- What it does: a therapist sets the length of an exoskeleton's leg by sliding a bar in a guide, then shuts a cam lever. This part is what the lever's stud pulls against, from the bar's far side.
- Bar: anodised aluminium, 16 mm thick, with a lengthwise slot 10.2 mm wide whose ends are rounded. Datum: the bar's far face, positive into the slot.
- Stud: M6, on the slot's centre line; it comes from the lever's side and its tip ends 2 mm from the datum in one kind of guide, 4 mm in the other.
- A wear plate covers the slot's other mouth at 16 mm. The clamp must press the bar against this plate; the part itself must not touch the plate.
- Guides hook over the bar's edges and leave 28 mm between them on the far face. Nothing should stand out more than 5 mm there.
- Loads: about 3 kN from the lever. With the lever open, it also ends the travel and may catch 8 kg of leg.
- The therapist has no spanner to hold it.
- 120 a year.

It must thread onto the stud, stay put while the lever is worked, and slide with the guide. I mill it in one piece from 303 stainless: the M6 thread is tightened often, and bare steel would rust beside wiped-down surfaces.

The neck is 10 mm wide in the 10.2 mm slot, so the nut cannot turn. It is 16 mm long with round ends that fit the slot's ends, where it stops the travel. At 12 mm high it ends 4 mm short of the wear plate, so the pull always goes into the bar.

The head is 20 × 20 mm and 4 mm thick, which clears the guides by 4 mm a side. It bears on about 180 mm² beside the slot, so 3 kN presses the anodised face with 17 MPa. The thread runs right through, and the stud engages 8 to 10 mm of it. The parts are tumbled and passivated.

The model, in CadQuery:

```python
"""Slide nut."""

import cadquery as cq

BAR_T = 16
NUT_NECK = (16, 10)

result = (
    cq.Workplane("XY", origin=(0, 0, -4))
    .rect(20, 20)
    .extrude(4)
    .edges("|Z")
    .fillet(4)
    .faces(">Z")
    .workplane()
    .slot2D(*NUT_NECK)
    .extrude(BAR_T - 4)
    .faces(">Z")
    .workplane()
    .hole(6)
)
```
